A battery case worn on the forearm has to reach IP22. Its lid needs one seal. Positions are from the middle of the case, on its ledge: x toward the hand, y across.
- Lid's recess: 80 × 40.4 mm. The case's opening is 76.8 × 37.2 mm; the rest is ledge. Closed, lid and ledge are 1.4 mm apart.
- Battery: 45.4 × 32.5 mm, centred at x = -14.7, standing 1.2 mm above the ledge.
- Slide switch: sealed top, 12.7 × 6.6 mm, level with the ledge at 19.4, -7. Its 3 mm square knob travels 3.4 mm along x.
- Push button at 19.9, 9: must work with the lid closed.
- Light pipe: 3 mm, at 11.9, 11.
- Screw post: 6.4 mm, at 34.6, 0.

The lid is opened for each battery change. 50 cases a year.

Rim and switch lie at the same height, so one flat sheet can seal both. I use closed-cell silicone sponge, 2 mm thick, squeezed by 30% to 1.4 mm. That needs little force, which suits a lid closed by one screw. Laser cutting makes it without a die.

The outline is 79.2 by 39.6 mm, 0.4 mm inside the recess's edge, and leaves 1.2 mm resting on the ledge. A 46.4 by 33.5 mm window lets the battery stand up through the sheet.

The knob's slot is 7.4 by 4 mm, enough for its travel. It leaves at least 1.3 mm of sponge all round on the switch's sealed top. The light pipe and the post have holes of their own size.

There is no hole at the button. The sheet runs on unbroken and bends when the button is pressed. It is glued to the lid, also round the lid's hole for the button, so water has no way in there. Loose, it would let water from that hole run over it to the battery's window.

CAD program (CadQuery, mm):

```python
"""Lid gasket. Closed-cell silicone sponge, as cut. It also covers the circuit board under the switch and the button while the lid is on.
X and Y are the brief's. Z = 0 is the upper face, which lies against the lid, 1.4 above the ledge when closed."""

import cadquery as cq

CASE_W = 43
LID_L = 80
LID_RIM = 1.3
LID_LEDGE = 1.6
LID_PLAY = 0.4
LID_SCREW_X = 34.6
GASKET = 2
LID_POST = 6.4
BATTERY = (45.4, 32.5, 15.1)
HEEL = 1
BOARD_AT = (25.4, 0, -8)
SWITCH_AT = (-6, -7)
KNOB = (3, 7)
KNOB_TRAVEL = 3.4
LAMP_AT = (-13.5, 11)
LIGHT_PIPE = (3, 11)
OPENING = LID_L / 2 - LID_LEDGE, CASE_W / 2 - LID_RIM - LID_LEDGE  # of the case: half length, half width
SWITCH_XY, LAMP_XY = ((BOARD_AT[0] + x, BOARD_AT[1] + y) for x, y in (SWITCH_AT, LAMP_AT))
BATTERY_X = BATTERY[0] / 2 + HEEL - OPENING[0]


def rounded_plate(length, width, radius, at=(0, 0)):
    return cq.Workplane("XY").center(*at).rect(length, width).extrude(-GASKET).edges("|Z").fillet(radius)


def knob_slot():
    return rounded_plate(KNOB[0] + KNOB_TRAVEL + 1, KNOB[0] + 1, 0.8, SWITCH_XY)


gasket = (
    rounded_plate(LID_L - 2 * LID_PLAY, CASE_W - 2 * (LID_RIM + LID_PLAY), 1)
    .cut(rounded_plate(BATTERY[0] + 1, BATTERY[1] + 1, 1, (BATTERY_X + 0.5, 0)))
    .cut(knob_slot())
    .pushPoints([LAMP_XY])
    .circle(LIGHT_PIPE[0] / 2)
    .cutBlind(-GASKET)
    .pushPoints([(LID_SCREW_X, 0)])
    .circle(LID_POST / 2)
    .cutBlind(-GASKET)
)

result = gasket
```
